This is the fixed foot of a palletizing robot; the arm swings on top of it and the cables enter at its rear. Datum: the swing axis, at the sole.

- Floor: four M16 anchors on a 360 mm square, two 10 mm locating pins.
- Top, 200 mm up: a steel plate with a 200 mm spigot 8 mm long, twelve M12 screws on a 260 mm circle and one 8 mm pin.
- Rear, 290 mm behind the axis: a 216 × 186 mm cover, its centre 107 mm up, with six M6 screws at 0 and ±80 mm in height, ±99 mm across. Seen from the rear, parts behind it reach 115 mm inward between 55 mm left and 85 mm right of its centre; beyond that, on the left, they reach only 10 mm inward.
- Inside: a coil of cables, 268 mm across and 80 mm high, lies clear of the floor and rises in the middle. An earth wire needs an M6 point near the cover.
- Load: about 270 kg above, 4,700 N m tilting, 1,570 N m twisting.
- 200 a year, indoors.

The job is a stiff hollow body with three machined faces, 200 times a year. I sand-cast it in iron round one core, then mill sole, top and rear.

The body is a cone, 332 mm across at the foot and 288 at the top, running into a rear box. A plain ring with its 17 mm wall would see about 5 MPa from 4,700 N m, so cast iron has ample margin for the opening to the box. The top thickens inward to the 200 mm register, which gives the M12 threads 24 mm of depth. Tilting loads each by up to 4·4,700/(12·0.26) = 6.0 kN.

The foot spreads into four corner pads with spot faces for the anchors. With the arm over a corner, one anchor takes up to 4,700/(0.36·√2) = 9.2 kN.

A cast floor carries the cables. Its underside lies 5 mm above the sole, so milling the sole doesn't touch it. The rear window is 176 × 150 mm, and a boss inside it takes the earth screw.

CAD program (FreeCAD, mm):

```python
"""Base."""

import math

import FreeCAD as App
import Part
from FreeCAD import Vector

DRAFT, STOCK, LEAD_IN = 1.2, 3, 0.5
PITCH = {3: 0.5, 4: 0.7, 5: 0.8, 6: 1, 8: 1.25, 10: 1.5, 12: 1.75, 16: 2}
TAP_DRILL = {3: 2.5, 4: 3.3, 5: 4.2, 6: 5, 8: 6.8, 10: 8.5, 12: 10.2}
CLEAR = {3: 3.4, 4: 4.5, 5: 5.5, 6: 6.6, 8: 9, 10: 11, 12: 13.5, 16: 18}
DRILL_POINT = 140
DOWEL = 8
DOWEL_HOLE = 11
UP = Vector(0, 0, 1)
DOWN = Vector(0, 0, -1)
BACK = Vector(1, 0, 0)


def ring_of(pcd, angles, centre=(0, 0)):
    """Points on a pitch circle: at the angles given, or so many evenly."""
    angles = [360 * k / angles for k in range(angles)] if isinstance(angles, int) else angles
    return [(centre[0] + pcd / 2 * math.cos(math.radians(a)), centre[1] + pcd / 2 * math.sin(math.radians(a))) for a in angles]


def at_z(z, spots):
    return [Vector(x, y, z) for x, y in spots]


FOOT_HALF, FOOT_WAIST, FOOT_PAD, FOOT_PAD_ROOT, FOOT_HIGH = 216, 193, 135, 95, 19
ANCHOR_SQUARE = 360
BASE_HIGH, CONE_FOOT, CONE_TOP, BASE_WALL, BASE_REGISTER = 200, 332, 288, 17, 200
BOX_ROWS = [(90, 106, 196), (160, 106, 196), (222, 122, 213), (300, 122, 213)]  # x, half width, height
BOX_END, BOX_WALL, BOX_WINDOW, BOX_MIDDLE = 290, 14, (176, 150), 107
COIL_FLOOR_LOW, COIL_FLOOR, COIL_FLOOR_HOLE = 5, 12, 84  # the harness lies coiled on it
NOTCH_PCD = 260
NOTCHES = 12
BASE_DOWEL = ring_of(NOTCH_PCD, [15])
ANCHORS = [(sx * ANCHOR_SQUARE / 2, sy * ANCHOR_SQUARE / 2) for sx in (-1, 1) for sy in (-1, 1)]
PANEL_SCREWS = [(sy * 99, dz) for sy in (-1, 1) for dz in (-80, 0, 80)]
BASE_SOLE = Part.makeBox(530, 440, 8, Vector(40 - 530 / 2, -440 / 2, -8))
BASE_ANCHORS = dict(at=at_z(FOOT_HIGH - 2, ANCHORS), out=UP, d=CLEAR[16], depth=FOOT_HIGH - 2, seat=(36, 3))
BASE_FLOOR_PINS = dict(at=at_z(0, [(s * 146, -s * ANCHOR_SQUARE / 2) for s in (-1, 1)]), out=DOWN, d=10, depth=FOOT_HIGH, kind="reamed")
BASE_TOP = Part.makeCylinder((CONE_TOP + 4) / 2, 8, Vector(0, 0, BASE_HIGH))
BASE_SEAT = dict(at=Vector(0, 0, BASE_HIGH), d=BASE_REGISTER, depth=15, was=BASE_REGISTER - 2 * STOCK)
BASE_TAPS = dict(at=at_z(BASE_HIGH, ring_of(NOTCH_PCD, NOTCHES)), out=UP, d=12, depth=24, kind="tapped", through=False)
BASE_PIN = dict(at=at_z(BASE_HIGH, BASE_DOWEL), out=UP, d=DOWEL, depth=DOWEL_HOLE, kind="reamed", through=False)
BASE_REAR = Part.makeBox(12, 256, 226, Vector(BOX_END, -256 / 2, BOX_MIDDLE - 226 / 2))
BASE_PANEL_TAPS = dict(at=[Vector(BOX_END, y, BOX_MIDDLE + dz) for y, dz in PANEL_SCREWS], out=BACK, d=6, depth=BOX_WALL, kind="tapped")
BASE_FOOT_TAP = dict(at=at_z(0, [(-90, -160)]), out=DOWN, d=8, depth=FOOT_HIGH, kind="tapped")
BASE_EARTH = dict(at=[Vector(BOX_END - BOX_WALL - STOCK, -74, BOX_MIDDLE - 22)], out=BACK, d=6, depth=12, kind="tapped", through=False,
                  seat=(26, 4))  # on a boss inside the window


def outline(points, corners, inset=0):
    """A closed wire through the points, with a radius for each corner; inset: how far it is then drawn in, in the XY plane."""
    runs = []
    for i, (p, r) in enumerate(zip(points, corners)):
        if not r:
            runs.append([p])
            continue
        u = (points[i - 1] - p).normalize()
        v = (points[(i + 1) % len(points)] - p).normalize()
        half = u.getAngle(v) / 2
        inward = (u + v).normalize()
        centre = p + inward * (r / math.sin(half))
        reach = r / math.tan(half)
        scale = 1 - inset / r if v.cross(u).z > 0 else 1 + inset / r
        runs.append([centre + (q - centre) * scale for q in (p + u * reach, centre - inward * r, p + v * reach)])
    edges = []
    for i, run in enumerate(runs):
        if len(run) == 3:
            edges.append(Part.Arc(*run).toShape())
        edges.append(Part.LineSegment(run[-1], runs[(i + 1) % len(runs)][0]).toShape())
    return Part.Wire(edges)


def oblong(x, size, centre, corner, length):
    """A rounded bar from x backwards; size and centre in y and z."""
    points = [Vector(x, centre[0] + sy * size[0] / 2, centre[1] + sz * size[1] / 2) for sy, sz in ((-1, -1), (1, -1), (1, 1), (-1, 1))]
    return Part.Face(outline(points, [corner] * 4)).extrude(BACK * length)


def spun(points):
    """A solid of revolution about z, from its half section (radius, z)."""
    section = [Vector(r, 0, z) for r, z in points]
    return Part.Face(Part.makePolygon(section + section[:1])).revolve(Vector(0, 0, 0), Vector(0, 0, 1), 360)


def post(d, z0, z1):
    return Part.makeCylinder(d / 2, z1 - z0, Vector(0, 0, z0))


def tube(inner, outer, z0, z1):
    r, R = inner / 2, outer / 2
    return spun([(r, z0), (R, z0), (R, z1), (r, z1)])


def even(rows, count):
    """Rows at even steps, on curves that pass through the given ones and never overshoot them."""
    rates = [[(v - u) / (b[0] - a[0]) for u, v in zip(a, b)] for a, b in zip(rows, rows[1:])]
    slopes = [rates[0], *([2 * p * q / (p + q) if p * q > 0 else 0 for p, q in zip(a, b)] for a, b in zip(rates, rates[1:])), rates[-1]]
    out = []
    for i in range(count):
        s = rows[0][0] + i * (rows[-1][0] - rows[0][0]) / (count - 1)
        k = max(j for j in range(len(rows) - 1) if rows[j][0] <= s + 1e-9)
        h = rows[k + 1][0] - rows[k][0]
        t = (s - rows[k][0]) / h
        out.append([(1 + 2 * t) * (1 - t) ** 2 * a + t * (1 - t) ** 2 * h * p + t * t * (3 - 2 * t) * b + t * t * (t - 1) * h * q
                    for a, b, p, q in zip(rows[k], rows[k + 1], slopes[k], slopes[k + 1])])
    return out


def bore(at, d, depth, was):
    """Feature: a bore with its lead-in. was: its diameter before."""
    r = d / 2
    return spun([(0, 0), (r + LEAD_IN, 0), (r, -LEAD_IN), (r, -depth), (0, -depth)]).translated(at)


def drill(at, out, d, depth, kind="drilled", through=True, seat=()):
    """Feature: holes from the points at, against out. kind: drilled, tapped or reamed. seat: diameter and height of a spot face above them."""
    r = d / 2
    core = {"tapped": TAP_DRILL.get(d), "reamed": round(d - 0.2, 2)}.get(kind, d) / 2
    # A blind tapped or reamed hole is drilled deeper than it is finished.
    drilled_depth = depth + (0 if through else {"tapped": round(3 * PITCH.get(d, 1)) + 1, "reamed": 2}.get(kind, 0))
    mouth = [(0, seat[1]), (seat[0] / 2, seat[1]), (seat[0] / 2, 0)] if seat else [(0, 0)]
    mouth += [(r + LEAD_IN, 0), (r, -LEAD_IN)] if kind == "reamed" else [(r, 0)]
    point = [(core, -depth), (core, -drilled_depth)] * (core < r) + [(0, -drilled_depth - core / math.tan(math.radians(DRILL_POINT / 2)))]
    tool = spun(mouth + [(r, -depth)] + ([(0, -depth)] if through else point))
    turn = App.Rotation(Vector(0, 0, 1), out)
    return [tool.transformed(App.Placement(p, turn).toMatrix()) for p in at]


def foot_outline(z, inset=0):
    quarter = [(FOOT_WAIST, FOOT_PAD_ROOT), (FOOT_HALF, FOOT_PAD), (FOOT_HALF, FOOT_HALF), (FOOT_PAD, FOOT_HALF), (FOOT_PAD_ROOT, FOOT_WAIST)]
    points = [App.Rotation(Vector(0, 0, 1), 90 * k).multVec(Vector(x, y, z)) for k in range(4) for x, y in quarter]
    return outline(points, [10] * len(points), inset)


def rear_box(wall, bottom):
    sections = []
    for x, half, high in even(BOX_ROWS, 12):
        half, high = half - wall, high - wall
        lean = high * math.tan(math.radians(DRAFT))
        points = [Vector(x, -half - lean / 2, bottom), Vector(x, half + lean / 2, bottom), Vector(x, half - lean / 2, high), Vector(x, -half + lean / 2, high)]
        sections.append(outline(points, [0, 0, 16 - wall / 2, 16 - wall / 2]))
    return Part.makeLoft(sections, True, False, False, 8)


def base_outside():
    slope = (CONE_FOOT - CONE_TOP) / 2 / (BASE_HIGH - FOOT_HIGH)
    low, high = [CONE_TOP / 2 + slope * (BASE_HIGH - z) for z in (-40, BASE_HIGH + 40)]
    base = Part.makeCone(low, high, BASE_HIGH + 80, Vector(0, 0, -40)).fuse(rear_box(0, -60))
    base = base.cut(Part.makeBox(600, 600, 100, Vector(-250, -300, -STOCK - 100)))
    # the fillet where the rear box meets the cone
    meeting = [e for e in base.Edges if e.BoundBox.XMax < 200 and 0 < e.BoundBox.ZMax < BASE_HIGH + 30]
    base = base.makeFillet(12, meeting)
    base = base.cut(post(CONE_TOP + 50, BASE_HIGH + STOCK, BASE_HIGH + STOCK + 50))
    inset = (FOOT_HIGH + STOCK) * math.tan(math.radians(3 * DRAFT))
    foot = Part.makeLoft([foot_outline(-STOCK), foot_outline(FOOT_HIGH, inset)], True, True)
    foot = foot.makeFillet(3, [e for e in foot.Edges if e.BoundBox.ZMin > FOOT_HIGH - 1])
    collar = post(CONE_FOOT + 16, FOOT_HIGH - 1, FOOT_HIGH + 7).cut(Part.makeTorus(CONE_FOOT / 2 + 8.2, 9, Vector(0, 0, FOOT_HIGH + 9.1)))
    return base.fuse(foot).fuse(collar)


def base_room():
    """The core's shape: cone over the harness's floor, rear box, and window with the earth boss"""
    mouth = BASE_SEAT["was"] / 2
    room = rear_box(BASE_WALL, -STOCK)
    room = room.cut(Part.makeBox(50, 400, 400, Vector(BOX_END - BOX_WALL, -200, -100)))
    room = room.cut(post(CONE_TOP + 4, BASE_HIGH - 40, BASE_HIGH + 20))
    room = room.fuse(spun([(0, -STOCK), (CONE_FOOT / 2 - BASE_WALL + 2, -STOCK), (CONE_TOP / 2 - BASE_WALL + 5, BASE_HIGH - 44),
                           (CONE_TOP / 2 - BASE_WALL, BASE_HIGH - 37), (mouth + 14, BASE_HIGH - 34), (mouth + 8, BASE_HIGH - 16),
                           (mouth, BASE_HIGH - 13), (mouth, BASE_HIGH + 10), (0, BASE_HIGH + 10)]))
    room = room.cut(tube(COIL_FLOOR_HOLE, CONE_FOOT - BASE_WALL, COIL_FLOOR_LOW, COIL_FLOOR))
    x, y, z = BASE_EARTH["at"][0]
    room = room.cut(oblong(x - 22, (60, 22), (y - 19, z), 8, 22 + STOCK))
    return room.fuse(oblong(BOX_END - BOX_WALL, BOX_WINDOW, (0, BOX_MIDDLE), 16, 29))


def make_base():
    base = base_outside().cut(base_room())
    for face in (BASE_SOLE, BASE_TOP, BASE_REAR):
        base = base.cut(face)
    base = base.cut(bore(**BASE_SEAT))
    for holes in (BASE_ANCHORS, BASE_FLOOR_PINS, BASE_TAPS, BASE_PIN, BASE_PANEL_TAPS, BASE_FOOT_TAP, BASE_EARTH):
        for tool in drill(**holes):
            base = base.cut(tool)
    return base.removeSplitter()


result = make_base()
Part.show(result)
```
